Three planet gears of a small gearhead run on 6 m6 pins pressed into a carrier, and their free ends need a common support that also keeps the planets on. The pins stand on a 13.5 mm radius, 120 degrees apart, and rise 2.8 mm above three posts of the carrier, which lie within a 38 mm circle; a 12 mm washer on each pin comes level with the posts, and the planets' middle is 4.6 mm below. Each pin carries 320 N, a 15 mm hub turns through the centre, the surrounding room is 40 mm wide and ends 3.8 mm above the posts, and 400 are needed a year.

A flat ring of C45 does both jobs: it presses onto the pins until it stops on the posts, and its face keeps the washers in. It is 2.8 mm thick, flush with the pins' ends. Its 38 mm outside matches the posts and clears the room by 1 mm all round, and the 17 mm bore clears the hub by as much.

The holes decide how it is made. At 5.98 mm they grip the pins, so no play absorbs an error of place. Reamed separately, ring and carrier might differ by 0.03 mm, which would force each pin's end aside with about 1000 N, at 10.6 mm from the carrier's grip to the ring's middle, more than its working load. I turn the ring blank, clamp it on its own carrier's posts, and drill and ream both in one run. A small spot on the outer face, over one post, shows how the pair belongs together.

The model, in CadQuery:

```python
"""Carrier ring."""

import math
import cadquery as cq

MODULE = 0.6
SUN_TEETH, PLANET_TEETH, PLANETS = 18, 27, 3
ORBIT_R = MODULE * (SUN_TEETH + PLANET_TEETH) / 2
CARRIER_D, CARRIER_Z, CARRIER_T = 38, 17.5, 8
PIN_L = 18
PIN_HOLE = 5.98
PIN_Z = 19.5
WASHER_T = 0.5
PLANET_W = 8
PLANET_PLAY = 0.1
PLANET_Z = CARRIER_Z + CARRIER_T + WASHER_T + PLANET_PLAY
CARRIER_RING_Z = PLANET_Z + PLANET_W + PLANET_PLAY + WASHER_T
CARRIER_RING_T, CARRIER_RING_ID = PIN_Z + PIN_L - CARRIER_RING_Z, 17
MATCH_D, MATCH_R, MATCH_ANGLE = 1.5, 11, 180 / PLANETS  # carrier and ring are reamed as a pair: a spot on the ring goes over a spot on one post


def polar(r, angle):
    return r * math.cos(angle), r * math.sin(angle)


def match_mark(z):
    """A 90 degree spot in the face at z, in line with the carrier's first post."""
    x, y = polar(MATCH_R, math.radians(MATCH_ANGLE))
    depth = MATCH_D / 2
    return cq.Solid.makeCone(0, MATCH_D / 2, depth, pnt=cq.Vector(x, y, z - depth))


ring = (
    cq.Workplane("XY")
    .circle(CARRIER_D / 2)
    .circle(CARRIER_RING_ID / 2)
    .extrude(CARRIER_RING_T)
    .faces(">Z")
    .workplane(origin=(0, 0, 0))
    .polarArray(ORBIT_R, 0, 360, PLANETS)
    .hole(PIN_HOLE)
    .cut(cq.Workplane(obj=match_mark(CARRIER_RING_T)))
)

result = ring
```
